Body of a foot-mounted grinding spindle: it holds the motor's stator and ties both spindle ends to a machine slide. Measure back from its front face, in mm.

- Front flange: spigot 110 across, 8 long; six M5 on a 122 circle, first one level.
- Stator: 114.04 across, from 60 to 150; torque up to 12 N·m. End turns are 104 across and reach 24 further each way.
- Rear cover: seats at 206; spigot 116 across, 7 long; six M5 on a 126 circle, first one level.
- Slide: M8 screws 82 either side of the axis at 23, 77 and 131; 6 mm dowels in the same rows at 104. Axis 85 at most above it.
- Conduit 1/2-14 NPT on top at 189; M5 earth lug inside, also at 189.

The wheel, 257 ahead, pushes 200 N sideways. Users align the body by one side. 200 a year.

At 200 a year, a cored sand casting in GJL-300 gives barrel and foot in one stiff piece. The mould parts on the vertical plane through the axis, so the foot's ends and top have 1° of draft.

The bore steps from 110 to 114 to 116 mm toward the rear. The stator slides in from there, stops on a 2 mm shoulder and is held by its shrink fit, backed by an M5 set screw from the sole. All the bores can be ground in one holding.

The barrel is 143 mm across, which leaves 14.5 mm of iron round the stator. With the axis at 73 mm, 16 mm remains below it. The foot is 186 mm wide and 21 mm thick, with 19 mm left under the screw heads. Its side is the edge to indicate. Dowel holes start at 5.8 mm, to be reamed with the slide.

A low pad gives the conduit port a flat face, and a flat cut in the bore gives the earth lug bare metal.

The model, in CadQuery:

```python
"""Housing."""

from math import radians, tan
import cadquery as cq

INCH = 25.4
HEIGHT = 73  # axis above the sole
EDGE = 0.5  # broken edges
POINT = tan(radians(20)) / 2  # length of a 140 degree drill point, in diameters
M5 = (5, 0.8, 4.2)
PORT_THREAD = (21.22, INCH / 14, 23 / 32 * INCH)  # 1/2-14 NPT, drawn without its taper
BARREL_D, BARREL_L = 143, 206
FOOT_W, FOOT_T, FOOT_FROM, FOOT_TO = 186, 21, 1, 153
FOOT_FILLET, FOOT_ROUND, DRAFT = 3, 2, 1
BOLT_X, BOLT_PITCH, BOLT_D, SPOT_D, SPOT_DEPTH, DOWEL_D = 82, 54, 9, 16, 2, 5.8  # M8 socket screws on ISO 7092 washers; dowels are reamed 6 with the slide
PORT_Z, PAD_D, PAD_TOP, PAD_H = 189, 40, 72.5, 5
REGISTER_D = 116
COVER_CIRCLE = 126
EARTH_ANGLE = -30
EARTH_SEAT = 58.2
EARTH_FLAT = 20
EARTH_W = 12
EARTH_RUN_OUT = 32
FLANGE_T = 38
FLANGE_CIRCLE = 122
SCREWS = 6
SCREW_TAP = 12
SPIGOT_D = 110
STATOR_D = 114
STACK_L = 90
STACK_Y = 98
FOOT_MID = (FOOT_FROM + FOOT_TO) / 2
BOLTS = [(FOOT_MID + k * BOLT_PITCH, side * BOLT_X) for side in (-1, 1) for k in (-1, 0, 1)]
DOWELS = [(FOOT_MID + BOLT_PITCH / 2, side * BOLT_X) for side in (-1, 1)]


def turned(outline):
    """A solid of revolution about Z from (diameter, z) points."""
    return (
        cq.Workplane("XZ")
        .polyline([(d / 2, z) for d, z in outline])
        .close()
        .revolve(360, (0, 0, 0), (0, 1, 0))
    )


def core_depth(thread, depth):
    return round(depth + 3 * thread[1] + 0.5)


def tapped(thread, depth):
    """A tapped hole along +Z, which ends in the drill's point."""
    major, _, core = thread
    end = core_depth(thread, depth)
    return turned([(0, 0), (major, 0), (major, depth), (core, depth), (core, end), (0, end + POINT * core)])


STACK_Z = STACK_Y - FLANGE_T
STACK_MID = STACK_Z + STACK_L / 2
HOUSING_INSIDE = [
    (SPIGOT_D + 2 * EDGE, 0),
    (SPIGOT_D, 1),
    (SPIGOT_D, STACK_Z),
    (STATOR_D, STACK_Z),
    (STATOR_D, STACK_Z + STACK_L),
    (REGISTER_D, STACK_Z + STACK_L + 3),
    (REGISTER_D, BARREL_L - 1),
    (REGISTER_D + 2 * EDGE, BARREL_L),
]


def casting():
    """The housing's outside, parted at x = 0."""
    half, wall, ledge = FOOT_W / 2, BARREL_D / 2, FOOT_T - HEIGHT
    lean, fall = half * tan(radians(DRAFT)), (half - wall) * tan(radians(DRAFT))

    section = [(half, -HEIGHT), (half, ledge - fall), (wall, ledge), (wall, 0)]
    plan = (
        cq.Workplane("XZ")
        .polyline([
            (0, FOOT_FROM),
            (half, FOOT_FROM + lean),
            (half, FOOT_TO - lean),
            (0, FOOT_TO),
            (-half, FOOT_TO - lean),
            (-half, FOOT_FROM + lean),
        ])
        .close()
        .extrude(HEIGHT)
    )
    foot = (
        cq.Workplane("XY")
        .polyline(section + [(-x, y) for x, y in reversed(section)])
        .close()
        .extrude(FOOT_TO)
        .edges(cq.selectors.BoxSelector((-wall - 1, ledge - 1, 1), (wall + 1, ledge + 1, FOOT_TO - 1)))
        .fillet(FOOT_FILLET)
        .intersect(plan)
        .edges()
        .filter(lambda e: ledge - 1 < e.Center().y < -1 and abs(e.Center().z - FOOT_MID) > 1)
        .fillet(FOOT_ROUND)
    )

    barrel = cq.Workplane("XY").circle(wall).extrude(BARREL_L)

    # conduit pad
    pad = (
        cq.Workplane("ZX", origin=(0, PAD_TOP - PAD_H, BARREL_L))
        .slot2D(2 * (BARREL_L - PORT_Z) + PAD_D, PAD_D)
        .extrude(PAD_H, taper=45)
        .intersect(cq.Workplane("XY").box(FOOT_W, FOOT_W, BARREL_L, centered=(True, True, False)))
    )
    return foot.union(barrel).union(pad)


housing = casting().cut(turned([(0, 0), *HOUSING_INSIDE, (0, BARREL_L)]))

# flange and cover screws
screw = tapped(M5, SCREW_TAP).val()
front = cq.Plane(origin=(0, 0, 0), xDir=(1, 0, 0), normal=(0, 0, 1))
back = cq.Plane(origin=(0, 0, BARREL_L), xDir=(1, 0, 0), normal=(0, 0, -1))
for face, circle in (front, FLANGE_CIRCLE), (back, COVER_CIRCLE):
    housing = housing.cut(
        cq.Workplane(face)
        .polarArray(circle / 2, 0, 360, SCREWS)
        .eachpoint(lambda loc: screw.moved(loc), True)
    )

# foot bolts and dowels
housing = (
    housing.copyWorkplane(cq.Workplane("ZX", origin=(0, FOOT_T + FOOT_FILLET - HEIGHT, 0)))
    .pushPoints(BOLTS)
    .cboreHole(BOLT_D, SPOT_D, FOOT_FILLET + SPOT_DEPTH)
    .pushPoints(DOWELS)
    .hole(DOWEL_D)
)

# conduit port
housing = housing.cut(
    cq.Workplane("ZX", origin=(0, 0, PORT_Z)).circle(PORT_THREAD[0] / 2).extrude(PAD_TOP)
)

# seat and hole for the earth screw
earth_seat = (
    cq.Workplane("XY", origin=(EARTH_SEAT - EARTH_RUN_OUT / 2, 0, PORT_Z))
    .slot2D(EARTH_FLAT + EARTH_RUN_OUT, EARTH_RUN_OUT, 90)
    .extrude(EARTH_W / 2, both=True)
)
earth_hole = cq.Workplane("YZ", origin=(0, 0, PORT_Z)).circle(M5[0] / 2).extrude(HEIGHT)
for tool in earth_seat, earth_hole:
    housing = housing.cut(tool.rotate((0, 0, 0), (0, 0, 1), EARTH_ANGLE))

# for the stator's set screw
housing = housing.cut(
    cq.Workplane("XZ", origin=(0, 0, STACK_MID)).circle(M5[0] / 2).extrude(HEIGHT)
)

result = housing
```
